At the shoulder of an industrial arm, a motor and two cable bundles pass through the middle of a large ball bearing and turn with the link arm; the wall round them stands still. This part keeps the cables off that wall. The bearing is 130 × 165 × 18 mm, its outer ring turning with the link and its inner ring fixed. From the bearing's inboard face, the still bore is 122 mm wide and 26 mm long. Inboard of that face the link has a recess 161.4 mm across and 2.8 mm deep. Cables reach 56.5 mm from the axis. The joint swings 235° at up to 225°/s. Yearly need: 2,000.

If the liner turns with the cables, nothing rubs on them. So it is held by the turning side: a rim 161 mm across lies in the link's recess, and the bearing's outer ring shuts it in without screws.

The rim is 2.8 mm thick only where it meets that ring. Further in it drops to 2 mm, which leaves 0.8 mm of air to the fixed inner ring.

The sleeve has to fit between 56.5 mm of cable and a 61 mm wall. With a radius of 58 mm inside and 60 mm outside it leaves 1.5 mm to the cables and 1 mm to the wall. It reaches 31 mm from the bearing's inboard face, so it ends 5 mm beyond the still bore.

Acetal slides well and moulds cleanly at this volume. The sleeve has 0.55° of draft, a rounded mouth for the cables, and a flat on the rim for the gate.

The model, in CadQuery:

```python
"""Axis 2 cable guide. Turns with the link arm round its motor and the looms, which so touch nothing that stands still; the support bearing shuts its rim in."""

import math
import cadquery as cq

LINER_BLEND, GATE_FLAT = 0.9, 1  # in the corners of the acetal liners; depth of the flat that keeps a gate's vestige off the bore round it
CABLE_GUIDE, GUIDE_RIM_T = (120, 116, 161, 31), 2.8  # outside, bore, collar and nose of the sleeve that turns with the looms inside the bearing of axis 2
TUBE_DRAFT = 0.55

(od, bore_d, rim, nose), back, slope = CABLE_GUIDE, -GUIDE_RIM_T, math.tan(math.radians(TUBE_DRAFT))
profile = [
    (bore_d / 2, nose),
    (od / 2 - slope * nose, nose),
    (od / 2, back + 2),
    (rim / 2 - 7, back + 2),
    (rim / 2 - 6, 0),
    (rim / 2, 0),
    (rim / 2, back),
    (bore_d / 2 + slope * (nose - back), back),
]


def corner(k):
    return cq.selectors.NearestToPointSelector((*profile[k], 0))


section = (
    cq.Sketch()
    .polygon(profile + profile[:1])
    .vertices(corner(1))
    .chamfer(0.6)
    .reset()
    .vertices(corner(2))
    .fillet(LINER_BLEND)
    .reset()
    .vertices(corner(7))
    .fillet(LINER_BLEND + 2)
    .reset()
)

guide = cq.Workplane("XZ").placeSketch(section).revolve(360, (0, 0, 0), (0, 1, 0))

gate_flat = (
    cq.Workplane("XY")
    .box(rim, 2 * rim, 2 * rim, centered=(False, True, True))
    .translate((rim / 2 - GATE_FLAT, 0, 0))
)

result = guide.cut(gate_flat)
```
